Two arms join a pool robot's floating handle to its pivots. Datum: pivot axis at x = 0, x toward the grip, z outward from the robot's mid-plane, in mm.

- Turns on a 6 mm shoulder between z = 180 and 205, with 0.5 end play each way. The screw's head outside it is 10 across.
- The slide behind it ends at z = 186.5. From z = 179.5 it carries a sleeve 11.7 across round the shoulder, and a 70° stop sector, out to 12 radius, opposite the robot's top.
- Swings 85° each way from upright, then stops.
- The hub enters a slot 28 high.
- A liner closes the inner side on a seam from z = 199.6 at x = 0 to 191 at x = 178. Its screw is at x = 105, seated at z = 194.5.
- The float's end, 86 wide, joins at x = 187 to 254 on the same seam, which falls to z = 177 at x = 216 and 176 at x = 254.
- Loads: 110 N along the arm; 50 N across it at x = 216 when folded.
- May flood, but must not trap air.
- Sun, chlorine. 60,000 a year.

Folded, the arm is a long lever on a small stop, and that decides the hub. The 50 N at 216 mm makes 10.8 N m. I give the hub a stop sector 120° wide: with the slide's 70° it leaves 360 - 190 = 170° of swing, the 85° each way. The two meet at a mean radius of 9.1 mm over about 5.8 x 6.5 mm, so the contact carries 1,190 N at 31 MPa. That is high for ASA, so webs 3.5 mm thick back the contact faces, and it needs a load test.

The hub is 24 mm across and passes the slot. A ribbed sleeve with a 6.2 mm bore runs on the shoulder, and the head bears on a seat at z = 204.5. The hub's inner end is at z = 187, so it has 0.5 of play at each end.

From the hub a shell with 2.5 mm walls widens to 88 mm at the float. It is moulded open toward the liner. Two 6 mm notches in the seam at the far end let the air out when the handle floats upright.

CAD program (build123d, mm):

```python
"""Arm. It floods and drains through the open joint beside its hub."""

import functools
import math
from bisect import bisect
from itertools import accumulate
from build123d import *

DRAFT = 0.7
PLAY = 0.2  # across the bore, on the shoulder: 0.1 a side
PILOT = 3.3
SMALL_BOSS = 7.5
CREASE, HANDLE_WALL = 216, 2.5
ARM_ROWS = [(0, 12.9, 196.4, 210.5, 199.5), (22, 14, 196, 212.2, 198.5), (50, 17, 194.3, 214, 197), (90, 23, 189, 214, 195), (140, 31, 181, 212, 192.5), (177, 36, 173, 209.5, 189.5), (198, 40, 168, 207.5, 183), (CREASE, 44, 167, 205, 177)]
ARM_SEAM = [(-30, 201, 0), (178, 191, 40), (CREASE, 177, 10), (272, 175.5, 0)]
HEAD_DEPTH = 39
LINER_SCREW = 105
ARM_VENTS, VENT_WIDTH, VENT_DEPTH = (-9, 9), 6, 2.5
HUB_D, HUB_IN, HUB_PLAY, HUB_WELL = 24.4, 187, 0.5, 10.8
HUB_SLEEVE = 11.4
HUB_ROOM = 18.6
LUG_ANGLE = 120
LUG_BORE = 12.4
LUG_WEB = 3.5
SHOULDER_D, SHOULDER_LENGTH, SHOULDER_END = 6, 25, 180  # shoulder screw 6 x 25 with an M5 thread
HUB_SEAT = SHOULDER_END + SHOULDER_LENGTH - HUB_PLAY
SLIDE_FACE = 179.5
LINER_SEAT = 194.5
CUT, KEEP = Mode.SUBTRACT, Mode.INTERSECT
ON_BASE = (Align.CENTER, Align.CENTER, Align.MIN)


def slope(degrees):
    return math.tan(math.radians(degrees))


def polar(radius, degrees):
    return radius * math.cos(math.radians(degrees)), radius * math.sin(math.radians(degrees))


def rectangle(u0, u1, v0, v1, radius=0):
    return [(u0, v0, radius), (u1, v0, radius), (u1, v1, radius), (u0, v1, radius)]


def outline(corners, inset=0.0):
    """A face through corners (u, v, radius) that run anticlockwise, drawn in by inset."""
    points, bends = [Vector(u, v) for u, v, _ in corners], []
    for k, (point, (*_, radius)) in enumerate(zip(points, corners)):
        a, b = (point - points[k - 1]).normalized(), (points[(k + 1) % len(points)] - point).normalized()
        turn = math.atan2(a.cross(b).Z, a.dot(b))
        point += Vector(0, 0, 1).cross(a + b) * (inset / (1 + a.dot(b)))
        reach = max(radius - math.copysign(1, turn) * inset, 0.3) * math.tan(abs(turn) / 2) if radius else 0
        bends.append((point - a * reach, a, point + b * reach))
    edges = []
    for k, (start, heading, end) in enumerate(bends):
        edges.append(Edge.make_line(bends[k - 1][2], start))
        if start != end:
            edges.append(Edge.make_tangent_arc(start, heading, end))
    return Face(Wire(edges))


def prism(corners, z0, z1, draft=DRAFT, inset=0.0, on=Plane.XY):
    """An outline drawn from z0 to z1, narrowing by the draft."""
    if not draft:
        return Solid.extrude(on.offset(z0) * outline(corners, inset), on.z_dir * (z1 - z0))
    ends = (0, z0), (abs(z1 - z0) * slope(draft), z1)
    return Solid.make_loft([on.offset(z) * outline(corners, inset + lean).outer_wire() for lean, z in ends], ruled=True)


def pad(corners, z0, z1, mode=Mode.ADD, **how):
    """Adds a drafted pad or rib to the part, or cuts a pocket."""
    add(prism(corners, z0, z1, **how), mode=mode)


def peg(d, z0, z1, mode=Mode.ADD, draft=DRAFT):
    """Adds a round boss to the part, or cuts a hole: d across at z0, narrowing by the draft toward z1."""
    length, turn = abs(z1 - z0), (0 if z1 > z0 else 180, 0, 0)
    with Locations((0, 0, z0)):
        if draft:
            Cone(d / 2, d / 2 - length * slope(draft), length, rotation=turn, align=ON_BASE, mode=mode)
        else:
            Cylinder(d / 2, length, rotation=turn, align=ON_BASE, mode=mode)


def pilot(z0, z1, d=PILOT):
    """A cored hole for a thread-forming screw, with its lead-in."""
    peg(d, z0, z1, CUT, draft=0)
    peg(d + 1, z0, z0 + math.copysign(0.6, z1 - z0), CUT, draft=45)


def wedge(start, end, radius=60):
    """The corners of a slice about Z between two angles."""
    return [(0, 0, 0), *((*polar(radius, angle), 0) for angle in (start, (start + end) / 2, end))]


def bow(inner, outer, start, end, z0, z1):
    """A drafted wall about Z, between two radii and two angles."""
    with BuildPart() as part:
        peg(2 * outer, z0, z1)
        peg(2 * inner, z0, z1, CUT, draft=-DRAFT)
        pad(wedge(start, end), z0, z1, KEEP)
    return part.part


def turned(points, mode=Mode.ADD):
    """Revolves a section of points (radius, z) about Z."""
    add(Solid.revolve(Face(Wire.make_polygon([(r, 0, z) for r, z in points])), 360, Axis.Z), mode=mode)


def section(x, y0, y1, z0, z1, n, mid, draft, side):
    """The upper (side 1) or lower (-1) half of an outline across X: y0 to y1 wide at height mid; n 2 is an ellipse."""
    y, half, high = (y0 + y1) / 2, (y1 - y0) / 2, (z1 if side > 0 else z0) - mid
    lean = min(slope(draft) * abs(high), 0.6 * half)
    turns = [k * math.pi / 400 for k in range(401)]
    rise = [abs(math.sin(t)) ** (2 / n) if 0 < k < 400 else 0 for k, t in enumerate(turns)]
    fine = [Vector(x, y + (half - lean * r) * math.copysign(abs(math.cos(t)) ** (2 / n), math.cos(t)), mid + high * r) for t, r in zip(turns, rise)]
    run = [0, *accumulate((b - a).length for a, b in zip(fine, fine[1:]))]
    spots = [(bisect(run, s := run[-1] * k / 12) - 1, s) for k in range(1, 12)]
    points = [fine[0], *(fine[i] + (fine[i + 1] - fine[i]) * ((s - run[i]) / (run[i + 1] - run[i])) for i, s in spots), fine[-1]]
    ways = [(b - a).normalized() * (run[-1] / 12) for a, b in (fine[:2], fine[-2:])]
    return Wire([Edge.make_spline(points, ways, parameters=list(range(13)), scale=False), Edge.make_line(fine[-1], fine[0])])


def even(rows, count=18):
    """Rows at even steps, on curves that pass through the given ones and never overshoot them."""
    steps = [math.hypot(b[0] - a[0], max(abs(v - u) for u, v in zip(a[1:5], b[1:5]))) for a, b in zip(rows, rows[1:])]
    rates = [[(v - u) / h for u, v in zip(a, b)] for a, b, h in zip(rows, rows[1:], steps)]
    slopes = [rates[0], *([2 * p * q / (p + q) if p * q > 0 else 0 for p, q in zip(a, b)] for a, b in zip(rates, rates[1:])), rates[-1]]
    out = []
    for i in range(count):
        s, k = i * sum(steps) / (count - 1), 0
        while k < len(steps) - 1 and s > steps[k]:
            s, k = s - steps[k], k + 1
        t, h = s / steps[k], steps[k]
        out.append([(1 + 2 * t) * (1 - t) ** 2 * a + t * (1 - t) ** 2 * h * p + t * t * (3 - 2 * t) * b + t * t * (t - 1) * h * q for a, b, p, q in zip(rows[k], rows[k + 1], slopes[k], slopes[k + 1])])
    return out


def half_body(rows, side, wall=0.0, dome=0.0, draft=3):
    """One half of a smooth body along X, or with a wall the room inside it; a dome of that depth closes its far end."""
    def grade(k, i):
        a, b = rows[max(k - 1, 0)], rows[min(k + 1, len(rows) - 1)]
        return math.hypot(1, (b[i] - a[i]) / (b[0] - a[0]))

    rows = [(r[0], *(r[i] + wall * grade(k, i) * (1 if i % 2 else -1) for i in range(1, 5)), *r[5:]) for k, r in enumerate(rows)]
    if dome:
        x, y0, y1, z0, z1, n, mid = rows[-1]
        rows += [(x + (dome - wall) * math.sqrt(1 - f * f), y0 * f, y1 * f, mid + (z0 - mid) * f, mid + (z1 - mid) * f, n, mid) for f in (0.97, 0.9, 0.8, 0.65, 0.5, 0.35, 0.2)]
    return Solid.make_loft([section(*r[:6], r[6] - side * wall / 4, draft, side) for r in even(rows, 30 if dome else 14)])


def behind_seam(on=Plane.XZ):
    """All that lies inboard of the seam between an arm and its liner."""
    return prism([(ARM_SEAM[0][0], 100, 0), (ARM_SEAM[-1][0], 100, 0), *ARM_SEAM[::-1]], -80, 80, 0, on=on)


@functools.cache
def arm_form(wall):
    """An arm's outer blade and head. X runs from the pivot to the grip, Z outward."""
    return half_body([(s, -w, w, 0, out, 2.35, seam - 2.5) for s, w, _, out, seam in ARM_ROWS], 1, wall, HEAD_DEPTH, 6)


def hub_dome():
    """The blade's own section, swung half round the pivot: the hub's round end runs into the arm without an edge."""
    root = arm_form(0).faces().sort_by(Axis.X)[0].split(Plane.XZ, Keep.BOTTOM)
    return Solid.revolve(root, 180, Axis.Z)


def arm_vents():
    """Notches in the seam at the head's crown, through which its air leaves when the handle floats upright."""
    crown, seam = CREASE + HEAD_DEPTH, ARM_SEAM[-1][1]
    return [prism(rectangle(crown - 7, crown + 2, y - VENT_WIDTH / 2, y + VENT_WIDTH / 2, 1), seam - 1, seam + VENT_DEPTH + 0.5, 5) for y in ARM_VENTS]


def dog(middle, angle, root, tip, bore, web):
    """A sector of the hub's ring with a web at each end, drafted from its root to its tip: the arm's and the slide's meet when the handle is folded."""
    fan = wedge(middle - angle / 2, middle + angle / 2, 30)
    with BuildPart() as part:
        peg(HUB_D - 0.35, root, tip)
        peg(bore, root, tip, CUT, draft=-DRAFT)
        pad(fan, root, tip, KEEP, inset=-0.04)
        with BuildPart(mode=CUT):
            peg(HUB_ROOM + 0.1, root, tip, draft=-DRAFT)
            pad(fan, root, tip, KEEP, inset=web, draft=-DRAFT)
    return part.part


def hub_room():
    """Cores the hub round a ribbed sleeve for the shoulder screw, and deeper under the blade. Two of the ribs carry the dog's webs."""
    floor, outer = HUB_SEAT - 2.4, HUB_ROOM / 2
    with BuildPart() as room:
        turned([(HUB_SLEEVE / 2, HUB_IN), (outer, HUB_IN), (outer - 0.2, floor), (HUB_SLEEVE / 2 + 0.2, floor)])
        add(bow(HUB_WELL / 2 + 1.8, outer - 0.25, -40, 40, floor, HUB_SEAT + 3))
        pad(rectangle(-HUB_ROOM, 0, -0.8, 0.8), HUB_IN, HUB_SEAT, CUT, draft=-0.5)
        for way in -1, 1:
            with Locations(Rot(0, 0, way * LUG_ANGLE / 2)):
                pad(rectangle(0, HUB_ROOM, *sorted((way * 0.1, -way * (LUG_WEB + 0.1)))), HUB_IN, HUB_SEAT + 4, CUT, draft=-0.5)
    return room.part


waist, lug = ARM_ROWS[0][4], dog(0, LUG_ANGLE, HUB_IN, SLIDE_FACE + HUB_PLAY, LUG_BORE, LUG_WEB)
bore, well = SHOULDER_D / 2 + PLAY / 2, HUB_WELL / 2
with BuildPart() as part:
    add([arm_form(0), hub_dome()])
    with BuildPart(mode=CUT):
        add(arm_form(HANDLE_WALL))
        peg(HUB_D - 0.1, waist - 4, 220, CUT, draft=-DRAFT)
        with Locations((LINER_SCREW, 0)):
            peg(SMALL_BOSS - 1, 185, 220, CUT, draft=-DRAFT)
    add([behind_seam(), *arm_vents()], mode=CUT)
    with Locations((LINER_SCREW, 0)):
        peg(SMALL_BOSS, LINER_SEAT, 185, CUT, draft=0)
        pilot(LINER_SEAT, 210, 2.3)
    peg(HUB_D - 0.3, HUB_IN, waist + 0.8, draft=-0.5)
    add(lug)
    add(hub_room(), mode=CUT)
    turned([(0, HUB_IN), (bore, HUB_IN), (bore + 0.15, HUB_SEAT - 0.5), (bore + 0.6, HUB_SEAT), (well, HUB_SEAT), (well + 0.15, 215), (0, 215)], CUT)

result = part.part
```
